A small aluminium belt pulley in a robot's wrist has its grooves cut through one open end, and this part closes that end so that the belt can't walk off when the shaft stands upright. Measured from the grooves' end face, the pulley has a collar 30 mm across and 2 mm high, whose last 0.5 mm is to be spread outward by a punch to hold the part; the grooves measure 36.5 mm across, the belt's back runs at 38.9 mm, and there is room up to 55 mm. It turns at 3,400 rpm and only guides the belt's edge, and 2,000 are needed a year.

A flat ring does this job. It is 1.5 mm thick, which leaves just the collar's last 0.5 mm standing for the punch to spread.

The outside is 40 mm, so the ring stands 0.55 mm above the belt's back all round and guides the whole height of its edge. More would only add mass. The hole is 30.2 mm: it drops over the 30 mm collar with 0.1 mm a side, little enough for the spread lip to cover.

I cut it by laser from DC01 sheet. A stamping tool would give the same ring, but for 2,000 simple pieces a year the laser avoids its cost. The belt rubs on the ring's face and edge, so it is tumbled to take off the burr, then zinc plated.

The part in build123d (millimetres):

```python
"""J5 pulley flange."""

from dataclasses import dataclass
from math import acos, atan2, copysign, cos, degrees, dist, pi, radians, sin
from build123d import *

CENTRE = [(0, 0)]
CUT = Mode.SUBTRACT


def polar(r, angle, centre=(0, 0)):
    return centre[0] + r * cos(radians(angle)), centre[1] + r * sin(radians(angle))


def point(side, at, level):
    """A place given on the two other axes, (y, z), (x, z) or (x, y), at a level along the axis that side names."""
    k = "XYZ".index(side[-1])
    return Vector(*at[:k], level, *at[k:2])


def facing(side, at=(0, 0), level=0):
    """The plane at that place whose z looks toward side."""
    return Plane(point(side, at, level), x_dir=point(side, (1, 0), 0), z_dir=point(side, (0, 0), -1 if "-" in side else 1))


def arcs(circles):
    """Start, middle and end of each circle's arc, where straight lines touch its neighbours."""
    normals = [degrees(atan2(b[1] - a[1], b[0] - a[0]) - acos((a[2] - b[2]) / dist(a[:2], b[:2]))) for a, b in zip(circles, circles[1:] + circles[:1])]
    for (u, v, r), first, last in zip(circles, normals[-1:] + normals[:-1], normals):
        sweep = (last - first) % 360 if r > 0 else -((first - last) % 360)
        yield [polar(r, first + sweep * share, (u, v)) for share in (0, 0.5, 1)]


def sketch(side, circles, level):
    """The face inside an outline, looking toward side."""
    plane = facing(side, circles[0][:2], level)
    if len(circles) == 1:
        return Face(Wire.make_circle(circles[0][2], plane))
    spans = [[point(side, p, level) for p in arc] for arc in arcs(circles)]
    face = Face(Wire([edge for a, b in zip(spans, spans[1:] + spans[:1]) for edge in (Edge.make_three_point_arc(*a), Edge.make_line(a[2], b[0]))]))
    return face if face.normal_at().dot(plane.z_dir) > 0 else -face


def pad(side, circles, start, end, edge=0, draft=0, mode=Mode.ADD):
    """Extrudes an outline along an axis, with draft, and rounds its far edge."""
    side = "+-"[end < start] + side[-1]
    with BuildPart() as feature:
        extrude(sketch(side, circles, start), abs(end - start), dir=facing(side).z_dir)
        if draft:
            walls = [face for face in feature.faces() if abs(face.normal_at().dot(facing(side).z_dir)) < 0.5]
            add(feature.solid().draft(walls, facing(side, level=start), draft), mode=Mode.REPLACE)
        if edge:
            fillet(feature.faces().sort_by(Axis((0, 0, 0), facing(side).z_dir))[-1].edges(), edge)
    add(feature.part, mode=mode)


def rod(d, start, end, side="Z", at=CENTRE, mode=Mode.ADD):
    add([Solid.make_cylinder(d / 2, abs(end - start), facing(side[-1], p, min(start, end))) for p in at], mode=mode)


def steps(outside, inside=(), edge=0.5):
    """A turned profile from lists of level, diameter, level, diameter ... level, with its standing edges chamfered."""
    def side(sizes):
        return [(d / 2, level) for a, d, b in zip(sizes[::2], sizes[1::2], sizes[2::2]) for level in (a, b)]
    sharp = side(outside) + side(inside or (outside[0], 0, outside[-1]))[::-1]
    profile = []
    for a, p, b in zip(sharp[-1:] + sharp[:-1], sharp, sharp[1:] + sharp[:1]):
        standing = (p[0] - a[0]) * (b[1] - p[1]) - (p[1] - a[1]) * (b[0] - p[0]) > 0
        if standing and p[0] and min(dist(a, p), dist(b, p)) > 2 * edge:
            profile += [tuple(u + (v - u) * edge / dist(p, q) for u, v in zip(p, q)) for q in (a, b)]
        else:
            profile.append(p)
    return profile


@dataclass
class Sheet:
    """A sheet piece: its flat, and bends (from, to, angle) that fold what lies to the right of their line."""

    thickness: float
    outline: list
    holes: list
    bends: tuple = ()
    taps: tuple = ()  # (size, places)
    k = 0.38

    def allowance(self, angle):
        return radians(abs(angle)) * self.thickness * (1 + self.k)


def holes(d, places):
    return [[(*at, d / 2)] for at in places]


BELT_PITCH = 4.5
PITCH_LINE = 0.38
J5_BELT = (158, 16, 26)


def pulley_radius(teeth):
    return round(teeth * BELT_PITCH / (2 * pi) - PITCH_LINE, 2)


FLANGE_SHEET, FLANGE_PLAY, STAKE = 1.5, 0.2, 0.5  # the second flange: its thickness, its play on the collar, and the lip that is staked over it


@dataclass(frozen=True)
class Pulley:
    teeth: int
    face: tuple  # levels of the grooves' open end and of the flange
    hub: tuple  # the rest of the outside, from the hub's end: level, diameter ...
    hub_at_flange: bool
    inside: tuple
    shaft: int = 0  # keyed on this diameter
    collar: int = 0  # at the grooves' open end, for a second flange

    @property
    def over_flanges(self):
        return round(2 * pulley_radius(self.teeth) + 4)

    @property
    def second_flange(self):
        return Sheet(FLANGE_SHEET, [(0, 0, self.over_flanges / 2)], holes(self.collar + FLANGE_PLAY, CENTRE))

    def past(self, by):
        """The level that far past the grooves' open end."""
        free, closed = self.face
        return free + copysign(by, free - closed)

    @property
    def profile(self):
        (free, closed), d = self.face, 2 * pulley_radius(self.teeth)
        collar = (self.past(FLANGE_SHEET + STAKE), self.collar) if self.collar else ()
        rim = (*collar, free, d, closed, self.over_flanges, closed + copysign(2, closed - free))
        outside = (*self.hub, *(rim[::-1] if self.hub_at_flange else rim))
        return steps(outside if outside[0] < outside[-1] else outside[::-1], self.inside, 0.3)


J5_PULLEY = Pulley(J5_BELT[2], (-71, -78), (-68, 16), False, (-80, 14, -77.4, 8, -68), 8, 30)
sheet = J5_PULLEY.second_flange

t = sheet.thickness
with BuildPart() as piece:
    pad("Z", sheet.outline, 0, t)
    for outline in sheet.holes:
        pad("Z", outline, 0, t, mode=CUT)
    for size, places in sheet.taps:
        rod(size, 0, t, at=places, mode=CUT)
    for a, b, angle in sheet.bends:
        along, zone = (Vector(*b) - Vector(*a)).normalized(), sheet.allowance(angle)
        out = along.cross(Vector(0, 0, 1))
        start = Vector(*a) - out * zone / 2
        beyond = Solid.make_box(400, dist(a, b), t, Plane(start, x_dir=out))
        root = (piece.part & beyond).faces().sort_by(Axis(start, out))[0]
        flange = piece.part & beyond.translate(out * zone)
        hinge = Axis(start + Vector(0, 0, 2 * t if angle > 0 else -t), along * (-1 if angle > 0 else 1))
        add(beyond, mode=CUT)
        revolve(root, hinge, abs(angle))
        add(flange.translate(out * -zone).rotate(hinge, abs(angle)))

result = piece.part
```
